Foot of a rotating camera head on an outdoor rover; 60 a year.

- Datum: the centre of its underside.
- It stands on four M6 posts on a 128 mm square.
- A fixed spindle with a flange of 62 × 8 mm sits flush in the top, at 70 mm height. Four M5 screws on a 50 mm circle hold it from below. Its flange is bedded in liquid sealant, as rain stands in the recess.
- The head's round neck, 116 mm across, turns 2 mm above the top.
- A slip ring hangs inside under the spindle: 40 mm flange, 30 mm long, two M3 on a 34 mm circle. Its leads go up the middle.
- A cable socket, M20 × 1.5, faces backward at 30 mm height, with its seat 76 mm from the axis.
- A flat cover, 146 mm across, closes the underside on four M3 on a 100 mm square, over a 1 mm rubber gasket.
- The head weighs up to 10 kg. Shocks of 3 g act 160 mm up.
- Rain must stay out.

This is a hollow bell with thick places only where something bolts on, so I cast it in A356 in sand, over a core. Sixty a year pays for a pattern but not for a die.

The shock is 10 × 9.81 × 3 = 294 N at 160 mm, or 47 Nm. Over the 128 mm square that lifts each of two feet by about 180 N, so the 12 mm flange is ample.

The middle of the roof is 16 mm thick: 8 mm for the spindle's recess and 8 mm below it for the screws. Around that boss the roof thins to 8 mm. The bell narrows from the square foot to a 116 mm neck, with 1.5° draft on flange and pad.

The casting carries 1.5 mm of stock on the underside, the top and the roof's inner face. The socket's pad carries 1.6 to 2.5 mm, as its face has draft. The pad gives the round thread a flat face to seal on. Each foot hole is spot-faced, so the screw heads sit square.

The model, in build123d:

```python
"""Pedestal."""

import math
from build123d import *

LEAD_IN = 0.5  # chamfer at the mouth of a seat
STAND_PITCH = 128
FLANGE, FLANGE_T, FLANGE_R, CONE_D, CONE_FLAT, NECK_D, PEDESTAL_H = 158, 12, 12, 170, 74, 116, 70
CAST_STOCK = 1.5
DRAFT = 1.5
PLUG_Z, PLUG_FACE, BASE_COVER, BASE_COVER_SCREWS = 30, 76, 146, 100
PEDESTAL_TOP = 16
SPINDLE_FLANGE = (62, 8)
SPINDLE_PCD = 50
SLIP_RING_PCD = 34
DOWN = (0, 0, -1)
AHEAD = (1, 0, 0)
BACK = (-1, 0, 0)
LEFT = (0, 1, 0)
HANGING = (Align.CENTER, Align.CENTER, Align.MAX)
CLEAR = {3: 3.4, 4: 4.5, 5: 5.5, 6: 6.6, 8: 9, 10: 10.5}


def plane(origin, normal, x_dir=None):
    """The plane through origin; its x lies along the product's x unless that is its normal."""
    normal = Vector(normal).normalized()
    x_dir = Vector(x_dir or (AHEAD if abs(normal.X) < 0.9 else LEFT))
    return Plane(origin, x_dir - normal * x_dir.dot(normal), normal)


def polar(radius, degrees):
    return radius * math.cos(math.radians(degrees)), radius * math.sin(math.radians(degrees))


def circle_of(diameter, count, start=45):
    return [polar(diameter / 2, start + k * 360 / count) for k in range(count)]


def corners_of(width, depth):
    return [(i * width / 2, j * depth / 2) for i in (1, -1) for j in (1, -1)]


def rounded_face(corners):
    anticlockwise = sum(a[0] * b[1] - a[1] * b[0] for a, b in zip(corners, [*corners[1:], corners[0]])) > 0
    face = Face(Wire.make_polygon([c[:2] for c in corners][::1 if anticlockwise else -1]))
    for corner in corners:
        if len(corner) > 2 and corner[2]:
            face = face.fillet_2d(corner[2], [min(face.vertices(), key=lambda v: math.dist((v.X, v.Y), corner[:2]))])
    return face


class Outline(BaseSketchObject):
    """A polygon whose corners are (u, v), or (u, v, radius) where they are rounded."""

    def __init__(self, *corners, mode=Mode.ADD):
        super().__init__(rounded_face(corners), mode=mode)


class Profile(BaseSketchObject):
    """The half section of a round piece: corners (diameter, z), or (diameter, z, chamfer)."""

    def __init__(self, *corners):
        points, path = [Vector(c[0] / 2, c[1]) for c in corners], []
        for k, (point, corner) in enumerate(zip(points, corners)):
            beside = (points[k - 1], points[(k + 1) % len(points)])
            path += [point + (other - point).normalized() * corner[2] for other in beside] if len(corner) > 2 else [point]
        super().__init__(rounded_face([(p.X, p.Y) for p in path]))


def drill(diameter, depth, points, face=Plane.XY):
    """Holes that go into the piece from points on a face."""
    with Locations(*[face.location * Pos(*p) for p in points]):
        Cylinder(diameter / 2, depth, align=HANGING, mode=Mode.SUBTRACT)


def lead_in(diameter, points, face=Plane.XY, size=LEAD_IN):
    """A 45 degree chamfer at the mouth of each hole."""
    with Locations(*[face.location * Pos(*p) for p in points]):
        Cone(diameter / 2 - 1, diameter / 2 + size, size + 1, align=HANGING, mode=Mode.SUBTRACT)


def block(x, y, z, mode=Mode.ADD):
    """A box between two values on each axis."""
    with Locations((sum(x) / 2, sum(y) / 2, sum(z) / 2)):
        Box(abs(x[1] - x[0]), abs(y[1] - y[0]), abs(z[1] - z[0]), mode=mode)


def rod(diameter, z0, z1, mode=Mode.ADD):
    with Locations((0, 0, (z0 + z1) / 2)):
        Cylinder(diameter / 2, abs(z1 - z0), mode=mode)


HEAD_FEET = corners_of(STAND_PITCH, STAND_PITCH)
LEAN = math.tan(math.radians(DRAFT))


def pedestal_room(stock):
    """The hollow of the bell."""
    mouth, roof = BASE_COVER - 20, PEDESTAL_H - PEDESTAL_TOP
    with BuildPart() as room:
        with BuildSketch(Plane.XZ):
            Outline((0, -stock), (mouth / 2 + stock * LEAN, -stock), (mouth / 2 - 34 * LEAN, 34, 10), (NECK_D / 2 - 4, roof + 8, 3), (SPINDLE_FLANGE[0] / 2 + 6, roof + 8, 3),
                    (SPINDLE_FLANGE[0] / 2 + 4, roof - stock), (0, roof - stock))
        revolve(axis=Axis.Z)
    return room.part


def pedestal_casting(stock=0):
    """The bell before it is bored; stock is left on the faces that are machined."""
    top, flare = PEDESTAL_H + stock, (CONE_D - NECK_D) / (PEDESTAL_H - FLANGE_T)
    with BuildPart() as bell:
        with BuildSketch(Plane.XZ):
            Profile((0, FLANGE_T), (CONE_D, FLANGE_T), (NECK_D - flare * stock, top), (0, top))
        revolve(axis=Axis.Z)
        with BuildSketch(Plane.XY.offset(FLANGE_T)):
            Rectangle(2 * CONE_FLAT, 2 * CONE_FLAT)
        extrude(amount=top, taper=8, mode=Mode.INTERSECT)
        with BuildSketch(Plane.XY.offset(FLANGE_T)):  # pad for the socket
            with Locations((-(PLUG_FACE + stock + 51) / 2, 0)):
                RectangleRounded(PLUG_FACE + stock - 49, 36, 3)
        extrude(amount=PLUG_Z + 16 - FLANGE_T, taper=DRAFT)
        with BuildSketch(Plane.XY.offset(-stock)):
            RectangleRounded(FLANGE + 2 * stock * LEAN, FLANGE + 2 * stock * LEAN, FLANGE_R + stock * LEAN)
        extrude(amount=FLANGE_T + stock, taper=DRAFT)
        add(pedestal_room(stock), mode=Mode.SUBTRACT)
    return bell.part


GATE_FACE = FLANGE / 2 - 0.5  # the flange is milled where the runner was

roof, under = PEDESTAL_H - PEDESTAL_TOP, plane((0, 0, 0), DOWN)
with BuildPart() as pedestal:
    add(pedestal_casting(CAST_STOCK))
    block((-FLANGE, GATE_FACE), (-FLANGE, FLANGE), (0, PEDESTAL_H), Mode.INTERSECT)
    rod(NECK_D - 30, 0, roof, Mode.SUBTRACT)
    block((-FLANGE, -PLUG_FACE), (-20, 20), (PLUG_Z - 16, PEDESTAL_H), Mode.SUBTRACT)
    drill(SPINDLE_FLANGE[0], SPINDLE_FLANGE[1], [(0, 0, PEDESTAL_H)])
    lead_in(SPINDLE_FLANGE[0], [(0, 0, PEDESTAL_H)])
    drill(20, PEDESTAL_TOP, [(0, 0, PEDESTAL_H)])
    drill(CLEAR[5], PEDESTAL_TOP, circle_of(SPINDLE_PCD, 4), Plane.XY.offset(PEDESTAL_H))
    drill(3, PEDESTAL_TOP, circle_of(SLIP_RING_PCD, 2, 0), Plane.XY.offset(PEDESTAL_H))
    drill(CLEAR[6], FLANGE_T, HEAD_FEET, Plane.XY.offset(FLANGE_T))
    drill(12, 8, HEAD_FEET, Plane.XY.offset(FLANGE_T + 7))
    drill(3, 10.5, corners_of(BASE_COVER_SCREWS, BASE_COVER_SCREWS), under)
    drill(20, 24, [(0, 0)], plane((-PLUG_FACE, 0, PLUG_Z), BACK))  # M20 x 1.5 for the socket

result = pedestal.part
```
